A valve actuator has an opening for a hand key, used when the power is off. We need something that keeps water and dirt out of it, comes off by hand without tools, and can't get lost.

The opening is in a round neck 7 mm high, tapering from 30.4 mm at its foot to 29.9 mm at the end. The shaft inside stops 0.2 mm short of the neck's end. The neck stands on a flat face 54 mm across. In that face is an M3 thread, 23.5 mm from the neck's axis, for a screw with a 5.6 mm head.

It sits outdoors or in boiler houses, -20 to 50 °C, is hosed down, and may stay on for years before anyone needs it. We build 3,000 actuators a year.

Off by hand and tight without a fastener means something elastic, and years of weather mean EPDM. It is moulded in one piece with its tether.

The bore is 29.6 mm, so the neck stretches it by 1 to 3 per cent: enough to grip and seal, little enough to pull off. Inside it is 7.5 mm deep, so the cap seats on the flat face and clears the neck's end by 0.5 mm.

The top is 3 mm thick and the side wall about 4 to 5 mm, so the cap keeps its shape when it is pulled. It is 40 mm across at a 4 mm rim and slightly narrower above, with a 2.5 mm rounding at the top.

A strap 5 mm wide and 2 mm thick ties the cap to the M3 screw. A short tab beside the screw wouldn't let the cap fold clear of the key: between the screw's head (20.7 mm from the axis) and the rim (20 mm) only 0.7 mm would be free to bend, and the rim would soon meet the head. So the strap joins the rim opposite the screw and lies half-way round the cap, at 23.5 mm from the axis. That leaves 65 mm of it free, more than the cap's width, and the cap can hang wholly beside the neck.

The strap ends in an eye 7 mm across under the screw's head, with a 3.4 mm hole. The rim is cut back there by 0.8 mm to clear it. The strap is slack while the cap is pulled off and then carries only the cap's 9 g, so the 1.8 mm of rubber at each side of the hole is enough.

The part in build123d (millimetres):

```python
"""Override cap."""

from build123d import *

CUT = Mode.SUBTRACT
CLEAR = {2: 2.4, 3: 3.4, 4: 4.5, 5: 5.5, 6: 6.6, 8: 9}
NOZZLE_D = 30
CAP_D, CAP_H, CAP_RIM, CAP_WALL = 40, 10.5, 4, 3
EYE_X, EYE_R, EYE_GAP, STRAP_W, STRAP_T = 23.5, 3.5, 0.8, 5, 2  # the strap lies half-way round the cap, so that the cap can hang clear of the key


def turned(points, axis=Axis.Z, at=(0, 0, 0), mode=Mode.ADD):
    """Revolves (radius, place) points about Z or Y."""
    with BuildSketch(Plane.XZ if axis == Axis.Z else Plane.XY) as section:
        Polygon(*points, align=None)
    add(Pos(at) * revolve(section.sketch, axis, mode=Mode.PRIVATE), mode=mode)


r, bore = CAP_D / 2, NOZZLE_D / 2 - 0.2
with BuildPart() as cap:
    turned([(bore, 0), (r, 0), (r, CAP_RIM), (r - 1, CAP_RIM), (r - 1.3, CAP_H), (0, CAP_H), (0, CAP_H - CAP_WALL), (bore, CAP_H - CAP_WALL)])
    fillet(cap.edges().filter_by(GeomType.CIRCLE).group_by(Axis.Z)[-1], 2.5)
    with BuildSketch():
        with Locations((EYE_X, 0)):
            Circle(EYE_R + EYE_GAP)
    extrude(amount=CAP_H, mode=CUT)  # cuts back the rim only: the wall above is narrower
    with BuildSketch():
        Circle(EYE_X + STRAP_W / 2)
        Circle(EYE_X - STRAP_W / 2, mode=CUT)
        Rectangle(2 * CAP_D, CAP_D, align=(Align.CENTER, Align.MIN), mode=CUT)  # leaves half the ring
        with Locations((-EYE_X, 0)):
            Rectangle(EYE_X - CAP_D / 2 + 1, STRAP_W, align=(Align.MIN, Align.MAX))  # joins the strap to the rim
        with Locations((EYE_X, 0)):
            Circle(EYE_R)
            Circle(CLEAR[3] / 2, mode=CUT)
    extrude(amount=STRAP_T)

result = cap.part
```
